An electronics box on the roof of an indoor truck needs a lid that comes off for service. In plan the box has its corners at (505, -190), (125, -190), (125, 190), (205, 355) and (505, 355) mm, with x from the truck's drive end and y from its centre line. Its sheet walls end level with four posts, 14 mm square and tapped M6, at (145, -181), (485, -181), (485, 335) and (220, 335). Two WLAN antennas, 60 mm across on M8 studs with nuts beneath, stand on the lid, well apart and near the box's right side at y = -190. They weigh 90 g each. 300 lids a year.

The lid carries only two light antennas and keeps dust and fingers out, so a flat 2 mm sheet of mild steel is enough. It weighs about 3 kg and one person can lift it off.

The outline is the same as the box's, with 6 mm radii at the three corners where the wall is folded. The lid lies on the tops of the walls, and they hold it flat without folded edges of its own. Four 6.6 mm holes match the posts, for M6 screws.

The antennas' 9 mm holes are at x = 165 and 440, both at y = -125. That puts them 275 mm apart, and each antenna's rim stays 35 mm inside the right wall, so its nut can be reached with the lid turned over. All the holes are cut with the outline, and no bending follows. There is no gasket, so this lid is for indoor use only.

CAD program (FreeCAD, mm):

```python
"""Box lid."""

import FreeCAD as App
import Part
from FreeCAD import Vector

GUARD_Z = 2198
GRILLE_T = 10
GRILLE_Z = GUARD_Z - 12
ROOF_Z = GRILLE_Z + GRILLE_T
BOX_PLAN = [(505, -190), (125, -190), (125, 190), (205, 355), (505, 355)]
BOX_H = 200
BOX_T = 2
BOX_POSTS = [(145, -181), (485, -181), (485, 335), (220, 335)]
ANTENNAS = [(165, -125), (440, -125)]
CLEAR = {3: 3.4, 4: 4.5, 5: 5.5, 6: 6.6, 8: 9, 10: 11, 12: 13.5, 16: 17.5, 20: 22}  # ISO 273 medium

BOX_TOP = ROOF_Z + BOX_H


def holes(d, *at):
    return [Part.makeCylinder(d / 2, BOX_T + 2, Vector(x, y, BOX_TOP - 1)) for x, y in at]


def box_outline():
    points = [Vector(x, y, BOX_TOP) for x, y in BOX_PLAN]
    return Part.Face(Part.makePolygon(points + points[:1]))


plate = box_outline().extrude(Vector(0, 0, BOX_T))
corners = [
    e for e in plate.Edges
    if e.BoundBox.ZLength > BOX_T / 2 and e.CenterOfMass.x < BOX_PLAN[0][0] - 1
]
plate = plate.makeFillet(3 * BOX_T, corners)
plate = plate.cut(holes(CLEAR[6], *BOX_POSTS) + holes(CLEAR[8], *ANTENNAS))

result = plate
Part.show(result)
```
